- Three of these stand in the housing of a spring balancer. If the spring breaks, a catch pin on the drum strikes one of them and the tool stops falling.
- Datum: drum axis; places are radii in mm.
- Housing lug: bore 10.2, open from the inner wall at 88.5 to the outer face at about 102.2.
- Set screw: M5 with a chamfered flat point, crosses the bore at 94, square to it.
- Catch pin: 7 thick, tip at 83.5 in normal running and 87.5 when tripped. It must pass freely in the first case and be caught over 2.5 or more in the second.
- Fitted from outside, after the drum; it must not be possible to push it in too far.
- Blow: 3.6 kN sideways on the inner end (estimate, from 4 kN in the rope).
- Indoors. 60,000 a year, three per balancer.

The inner end has to lie between 83.5 and 85.0. I put it at 84.8: the catch pin passes with 1.3 to spare, and overlaps by 2.7 when it is out.

A head 13 across rests on the lug and fixes that depth, so the fitter has nothing to measure. From head to tip the shank is 17.5 long.

The 10 mm shank stands only 3.7 out of the wall. Even at its tip the blow bends the pin with only 3,600 × 3.7 / 98 mm³ = 136 MPa, so bending is no problem. The contact is: two round pins meet along a line at most 2.7 long and will dent. For this reason the steel is hardened to 38 HRC, and the pins should be looked at after a catch.

A groove 9 across and 4.8 wide takes the set screw's point, so the pin cannot work its way out.

The pin is cold headed from 23MnB4 with a rolled groove, which suits 60,000 a year, and blackened.

CAD program (build123d, mm):

```python
"""Stop pin. z = 0 is the underside of the head, 102.3 from the drum axis; z points outward, away from that axis."""

from build123d import *

BOLT_R = 94
LUG_TIP_R = 102.5
STOP_PIN_D = 10
STOP_PIN_L = 17.5
STOP_HEAD_D = 13
STOP_HEAD_H = 2.5
STOP_GROOVE_D = 9
STOP_GROOVE_W = 4.8
STOP_GROOVE_Z = BOLT_R - LUG_TIP_R


def rounded(corners):
    """A polygon from (x, y) or (x, y, corner radius)."""
    with BuildSketch(mode=Mode.PRIVATE) as outline:
        Polygon(*[c[:2] for c in corners], align=None)
        for x, y, r in [c for c in corners if len(c) == 3]:
            fillet(outline.vertices().sort_by_distance((x, y, 0))[0], r)
    face = outline.face()
    return face if face.normal_at().Z > 0 else -face


def stop_pin_section(grooved=True):
    r, near, far = STOP_PIN_D / 2, STOP_GROOVE_Z + STOP_GROOVE_W / 2, STOP_GROOVE_Z - STOP_GROOVE_W / 2
    groove = [(r, far), (STOP_GROOVE_D / 2, far), (STOP_GROOVE_D / 2, near), (r, near)] if grooved else []
    return [(0, -STOP_PIN_L), (r - 0.3, -STOP_PIN_L), (r, 0.3 - STOP_PIN_L), *groove, (r, 0), (STOP_HEAD_D / 2, 0),
            (STOP_HEAD_D / 2, STOP_HEAD_H - 0.8), (STOP_HEAD_D / 2 - 0.8, STOP_HEAD_H), (0, STOP_HEAD_H)]


corners = stop_pin_section()
axis = Axis.Z

with BuildPart(mode=Mode.PRIVATE) as body:
    with BuildSketch(Plane.XZ if axis == Axis.Z else Plane.XY):
        add(rounded(corners))
    revolve(axis=axis)

result = body.part
```
